Fingers alone must tighten this nut on an M5 x 0.8 bolt to close a vacuum clamp, with up to 2 N·m, which puts 2 kN in the bolt. Taking the nut's bearing face as datum, it sits on a steel washer of 10 mm outside and 5.3 mm inside diameter, and the bolt's tip stands 17 to 21.4 mm above the face when closed. The clamp's round body, 20.75 mm in radius and 16.5 mm thick, has its centre 25 mm to the side of the bolt's axis and 13.4 mm below the face. Neighbouring fittings leave a turning circle of 30 mm. The clamp is baked at 150 °C and wiped down in clean rooms; 50,000 nuts are wanted yearly.

The bake rules out zinc, which creeps at 150 °C, so the nut is die cast in aluminium A380 and nickel-plated. The die parts in the plane of the wings, with 2 degrees of draft on their edges.

The wings span 27 mm, inside the turning circle. Gripped 11 mm from the axis, each takes 2/0.022 = 91 N. Applied 10 mm above the hub, that bends a root of about 6 x 4.4 mm at some 47 MPa, against a yield of 160 MPa. Shallow pockets, 0.7 mm deep, give the fingers a hold.

The wings' backs curve in toward the hub; at full span down to the foot they would strike the clamp's body. They rise to 22 mm with a 9 mm notch between them, so the bolt's tip stays below their tops.

The hub gives 10 mm of thread, two diameters, to spread the load in soft metal. The thread is tapped 0.05 mm oversize to leave room for the nickel.

The model, in FreeCAD:

```python
"""Wing nut: bears on y = 0, with the bolt's axis and all heights along +y and the wings along x."""

import math

import FreeCAD as App
import Part
from FreeCAD import Vector

THREAD_D = 5
HUB_H = 10
HUB_FOOT_D = 9.4
HUB_TOP_D = 8.6
CROWN = 0.3  # gives the top of the hub its draft
NUT_H = 22
SPAN = 27
WING_T = 4.4
WING_FOOT = (4, 1.5)  # the curved back leaves the hub
WING_BACK_R = 30
WING_TIP_R = 0.8
NOTCH_W = 9  # between the wings
NOTCH_R = 1.5
NOTCH_DROP = 0.6  # its floor lies this far inside the hub
NUT_DRAFT = 2
POCKET = {(9.7, 13): 2.8, (12.2, 20.8): 1.5, (6, 20.8): 1.4, (6, 13): 1.7}  # finger pocket: corners and their radii
POCKET_BACK_R = 25
POCKET_DEPTH = 0.7
POCKET_DRAFT = 25
POCKET_R = 0.6
NUT_EDGE_R = 0.4
COUNTERSINK = 5.4

X, Y, Z = Vector(1, 0, 0), Vector(0, 1, 0), Vector(0, 0, 1)
EAST, NORTH, WEST, SOUTH = 0, math.pi / 2, math.pi, 1.5 * math.pi


def back_centre(start, end, radius):
    """The centre of the curved back that bulges outwards from start up to end."""
    chord = end - start
    inwards = Vector(-chord.y, chord.x, 0).normalize()
    return (start + end) * 0.5 + inwards * math.sqrt(radius**2 - (chord.Length / 2) ** 2)


def corner_centre(back, back_r, radius, y):
    """The centre, at height y, of a corner that runs smoothly into the back."""
    return Vector(back.x + math.sqrt((back_r - radius) ** 2 - (y - back.y) ** 2), y, 0)


def angle(centre, point):
    """The direction from centre to point."""
    return math.atan2(point.y - centre.y, point.x - centre.x)


def outline(arcs, ends, inset, z):
    """A closed wire at z, moved inwards by inset: arcs joined by lines, then the fixed end points.

    An arc is its centre, its radius (negative if hollow) and the outward directions where it starts and ends.
    """
    edges = []
    first = last = None
    for centre, radius, start, end in arcs:
        a, b, c = [
            centre + Vector(math.cos(t), math.sin(t), 0) * (radius - inset) + Z * z
            for t in (start, (start + end) / 2, end)
        ]
        if last is None:
            first = a
        elif (a - last).Length > 1e-6:
            edges.append(Part.LineSegment(last, a).toShape())
        edges.append(Part.Arc(a, b, c).toShape())
        last = c
    for point in [end + Z * z for end in ends] + [first]:
        edges.append(Part.LineSegment(last, point).toShape())
        last = point
    return Part.Wire(edges)


def make_wing():
    """The right wing without its pockets; its root ends inside the hub."""
    foot, tip = Vector(*WING_FOOT), Vector(SPAN / 2, NUT_H, 0)
    back = back_centre(foot, tip, WING_BACK_R)
    tip_centre = corner_centre(back, WING_BACK_R, WING_TIP_R, NUT_H - WING_TIP_R)
    tip_angle = angle(back, tip_centre)
    inner_centre = Vector(NOTCH_W / 2 + WING_TIP_R, NUT_H - WING_TIP_R, 0)
    notch_centre = Vector(NOTCH_W / 2 - NOTCH_R, HUB_H - NOTCH_DROP + NOTCH_R, 0)
    # below the notch, square to the back at its foot
    root = foot + (back - foot) * ((foot.x - notch_centre.x) / (foot.x - back.x))
    arcs = [
        (back, WING_BACK_R, angle(back, foot), tip_angle),
        (tip_centre, WING_TIP_R, tip_angle, NORTH),
        (inner_centre, WING_TIP_R, NORTH, WEST),
        (notch_centre, -NOTCH_R, WEST, NORTH),
    ]
    inset = WING_T / 2 * math.tan(math.radians(NUT_DRAFT))
    sections = [
        outline(arcs, [root], inset, -WING_T / 2),
        outline(arcs, [root], 0, 0),
        outline(arcs, [root], inset, WING_T / 2),
    ]
    wing = Part.makeLoft(sections, True, True)
    rim = [
        e
        for e in wing.Edges
        if abs(abs(e.CenterOfMass.z) - WING_T / 2) < 1e-3
        and all(math.hypot(v.X - root.x, v.Y - root.y) > 1e-3 for v in e.Vertexes)
    ]
    return wing.makeFillet(NUT_EDGE_R, rim)


def make_pocket():
    """The finger pocket in the +z side of the right wing, as a solid to cut."""
    nose, heel, *inner = POCKET
    back = back_centre(Vector(*nose), Vector(*heel), POCKET_BACK_R)
    nose_r, heel_r, top_r, low_r = POCKET.values()
    nose_centre = corner_centre(back, POCKET_BACK_R, nose_r, nose[1] + nose_r)
    heel_centre = corner_centre(back, POCKET_BACK_R, heel_r, heel[1] - heel_r)
    nose_angle, heel_angle = angle(back, nose_centre), angle(back, heel_centre)
    (top_x, top_y), (low_x, low_y) = inner
    arcs = [
        (nose_centre, nose_r, SOUTH - 2 * math.pi, nose_angle),
        (back, POCKET_BACK_R, nose_angle, heel_angle),
        (heel_centre, heel_r, heel_angle, NORTH),
        (Vector(top_x + top_r, top_y - top_r, 0), top_r, NORTH, WEST),
        (Vector(low_x + low_r, low_y + low_r, 0), low_r, WEST, SOUTH),
    ]
    floor_z = WING_T / 2 - POCKET_DEPTH
    inset = POCKET_DEPTH * math.tan(math.radians(POCKET_DRAFT))
    pocket = Part.makeLoft([outline(arcs, [], inset, floor_z), outline(arcs, [], 0, WING_T / 2)], True, True)
    return pocket.makeFillet(POCKET_R, [e for e in pocket.Edges if abs(e.CenterOfMass.z - floor_z) < 1e-3])


def make_nut_body():
    """The wing nut without its hole, drafted both ways from the plane of the wings."""
    pocket = make_pocket()
    wing = make_wing().cut(pocket).cut(pocket.mirror(Vector(), Z))

    hub = Part.makeCone(HUB_FOOT_D / 2, HUB_TOP_D / 2, HUB_H, Vector(), Y)
    hub = hub.fuse(Part.makeCone(HUB_TOP_D / 2, 0, CROWN, Vector(0, HUB_H, 0), Y))
    hub = hub.makeFillet(NUT_EDGE_R, [e for e in hub.Edges if abs(e.CenterOfMass.y - HUB_H) < 1e-3])

    return hub.multiFuse([wing, wing.mirror(Vector(), X)]).removeSplitter()


nut = make_nut_body()
nut = nut.cut(Part.makeCylinder(THREAD_D / 2, NUT_H, Vector(), Y))
nut = nut.cut(Part.makeCone(COUNTERSINK / 2, THREAD_D / 2, (COUNTERSINK - THREAD_D) / 2, Vector(), Y))

result = nut
Part.show(result)
```
